This is the central beam of a 27 kg park rover, and three are needed a year. With y measured rearward along the beam and z from its axis, it carries 50 mm wide cross-members on its top and bottom faces, 50 mm apart, at y = -217 and 241, each on four M4 screws in a 30 mm square, and on top two more M5 screws at x = ±15 at each of these places; two 16 mm pins for the wheel legs cross it at y = -8 and 32, held by a plate on each side face, also 50 mm apart, with M5 through bolts at y = 5 and 19, z = ±14. A kerb can put 807 N rearward and 556 N upward on a wheel 260 mm off the axis, and the beam works outdoors in the wet.

The four mounting faces call for a 50 mm square tube. The kerb bends it sideways with 807 N × 0.26 m = 210 N m. Across a pin hole about 5,700 mm³ of section modulus is left, so the stress is only 37 MPa. The upward part twists the tube with 145 N m, about 11 MPa in the full wall.

Threads set the wall, not bending. In 3 mm of stainless 304 an M4 screw has four full turns, and I estimate that they hold more than the screw itself. That removes every nut and insert from the closed tube, and the steel needs no coating.

The tube is sawn to 545 mm, which covers both cross-members with at least 18 mm to spare, then drilled and tapped. The pin holes are 16.5 mm, so the side plates locate the pins and the tube does not fight them. Six pairs of 25 mm holes through top and bottom, clear of all joints, save about 0.14 kg. About 2.2 kg remains.

The part in build123d (millimetres):

```python
"""Spine."""

from build123d import *

SPINE = 50
SPINE_WALL = 3
SPINE_R = 5
SPINE_Y = (-260, 285)
LIGHTEN_D, LIGHTEN_AT = 25, (75, 120, 165)  # lightening holes down through the spine, on either side of the pivots
BOW_Y = {-1: -217, 1: 241}
BOW_SCREW = 15
LEG_Y = sum(BOW_Y.values()) / 2
PIVOT_Y = 20
PIVOT_D = 16
PIVOT_BOLT = (7, 14)
UP = (Align.CENTER, Align.CENTER, Align.MIN)
CLEAR = {3: 3.4, 4: 4.5, 5: 5.5, 6: 6.6}
SIDES = (-1, 1)
X = Vector(1, 0, 0)
Z = Vector(0, 0, 1)


def grid(a, b):
    return [(i * a / 2, j * b / 2) for i in SIDES for j in SIDES]


def at(origin, z=Z, x=None):
    return Plane(origin=origin, x_dir=x, z_dir=z).location


SPINE_THREADS = [(4, (x, y + dy, s * SPINE / 2), (0, 0, -s)) for y in BOW_Y.values() for x, dy in grid(2 * BOW_SCREW, 2 * BOW_SCREW) for s in SIDES]
SPINE_THREADS += [(5, (s * BOW_SCREW, y, SPINE / 2), (0, 0, -1)) for y in BOW_Y.values() for s in SIDES]
SPINE_HOLES = [(LEG_Y + end * PIVOT_Y, 0, PIVOT_D + 0.5) for end in SIDES] + [(LEG_Y + y, z, CLEAR[5]) for y, z in grid(2 * PIVOT_BOLT[0], 2 * PIVOT_BOLT[1])]
SPINE_LIGHTENING = [(0, LEG_Y + end * y) for end in SIDES for y in LIGHTEN_AT]

with BuildPart() as spine:
    with BuildSketch(Plane.XZ.offset(-SPINE_Y[1])):
        RectangleRounded(SPINE, SPINE, SPINE_R)
        RectangleRounded(SPINE - 2 * SPINE_WALL, SPINE - 2 * SPINE_WALL, SPINE_R - SPINE_WALL, mode=Mode.SUBTRACT)
    extrude(amount=SPINE_Y[1] - SPINE_Y[0])
    for size in (4, 5):
        with Locations(*[at(p, way) for d, p, way in SPINE_THREADS if d == size]):
            Cylinder(size / 2, SPINE_WALL + 1, align=UP, mode=Mode.SUBTRACT)
    for y, z, d in SPINE_HOLES:
        with Locations(at((0, y, z), X)):
            Cylinder(d / 2, SPINE, mode=Mode.SUBTRACT)
    with Locations(*SPINE_LIGHTENING):
        Hole(LIGHTEN_D / 2)

result = spine.part
```
